Background: a double-acting piston drives one jaw of an air gripper and strikes a rubber bumper at each end of its travel.
- Cylinder: 22 mm bore, hard anodised.
- Rod: 7.97, right through, guided by its own bushes. Two shaft circlips 0.8 thick hold the piston, 12 mm apart between inner faces; their lugs reach 14 across.
- Bumper faces 45 mm apart; stroke 28 mm. A fixed collar, 13.6 across, stands 1 mm proud of each bumper.
- Seals: one two-way piston seal 22 × 16 × 2.2, and one O-ring 8 × 1.5 on the rod.
- Force 264 N at 8 bar, 396 N at proof.
- 1,000 a year.

45 mm between bumpers less 28 of stroke fixes the length at 17. The circlips are only 12 apart, so each end has a recess 16 across and 2.5 deep. It takes the circlip and lets the bumper's collar in, with 0.7 to spare, while the rim round it meets the rubber.

The rod guides the piston, so the lands can stay clear of the bore: 21.6 leaves 0.2 all round, and only the seal touches. The seal groove is 16 across and 2.5 wide. Inside it, a 10.4 groove squeezes the rod's O-ring by about 0.3 and leaves 2.8 mm of metal between the two.

The rod bore has only a 0.1 chamfer, because the circlips need a nearly square edge to push on. I turn the piston from 7075, with lands, seal groove and bore in one chucking so that they run true.

CAD program (build123d, mm):

```python
"""Piston."""

import math
from build123d import *

DRILL_POINT = 140
LEAD = 0.3  # lead-in chamfer
BORE_D = 22
PISTON_D, PISTON_LAND, PISTON_HALF, PISTON_BOSS_D = 21.6, 3, 8.5, 20  # its rod keeps it off the bore
PISTON_HUB, PISTON_RECESS_D = 6, 16  # each recess takes a circlip and the collar of a cover
HUB_LEAD = 0.1  # the circlips need a nearly square edge; the rod's nose leads in
PISTON_GROOVE_D, PISTON_GROOVE_W = 16, 2.5
CORE_GROOVE_D, CORE_GROOVE_W = 10.4, 2
ROD_D = 8
Z = Vector(0, 0, 1)
FOOT = (Align.CENTER, Align.CENTER, Align.MIN)


def point_length(d):
    return d / 2 / math.tan(math.radians(DRILL_POINT / 2))


def hole(at, way, d, depth, start=0, lead=0, pointed=False):
    """A round hole from start to depth, with a lead-in, and a flat floor or a drill's point."""
    mouth = Plane(at, z_dir=way)
    with Locations(mouth.offset(start)):
        Cylinder(d / 2, depth - start, align=FOOT, mode=Mode.SUBTRACT)
        if lead:
            Cone(d / 2 + lead, d / 2, lead, align=FOOT, mode=Mode.SUBTRACT)
    if pointed:
        with Locations(mouth.offset(depth)):
            Cone(d / 2, 0, point_length(d), align=FOOT, mode=Mode.SUBTRACT)


def disc(d, z0, z1):
    with Locations((0, 0, z0)):
        Cylinder(d / 2, z1 - z0, align=FOOT)


def groove(inner_d, outer_d, z, width):
    with BuildSketch(Plane.XZ) as section:
        with Locations((inner_d / 2, z)):
            Rectangle((outer_d - inner_d) / 2, width, align=Align.MIN)
    revolve(section.sketch, Axis.Z, mode=Mode.SUBTRACT)


def rims(part, d, *heights):
    """The round edges of diameter d at these heights."""
    return [e for e in part.edges().filter_by(GeomType.CIRCLE)
            if abs(2 * e.radius - d) < 0.001 and any(abs(e.arc_center.Z - z) < 0.001 for z in heights)]


with BuildPart() as piston:
    disc(PISTON_D, -PISTON_LAND, PISTON_LAND)
    disc(PISTON_BOSS_D, -PISTON_HALF, PISTON_HALF)
    chamfer(rims(piston, PISTON_D, -PISTON_LAND, PISTON_LAND) + rims(piston, PISTON_BOSS_D, -PISTON_HALF, PISTON_HALF), LEAD)
    groove(PISTON_GROOVE_D, BORE_D, -PISTON_GROOVE_W / 2, PISTON_GROOVE_W)
    for end in (-1, 1):
        face, inward = (0, 0, end * PISTON_HALF), -end * Z
        hole(face, inward, PISTON_RECESS_D, PISTON_HALF - PISTON_HUB)
        hole(face, inward, ROD_D, PISTON_HALF, start=PISTON_HALF - PISTON_HUB, lead=HUB_LEAD)
    groove(0, CORE_GROOVE_D, -CORE_GROOVE_W / 2, CORE_GROOVE_W)

result = piston.part
```
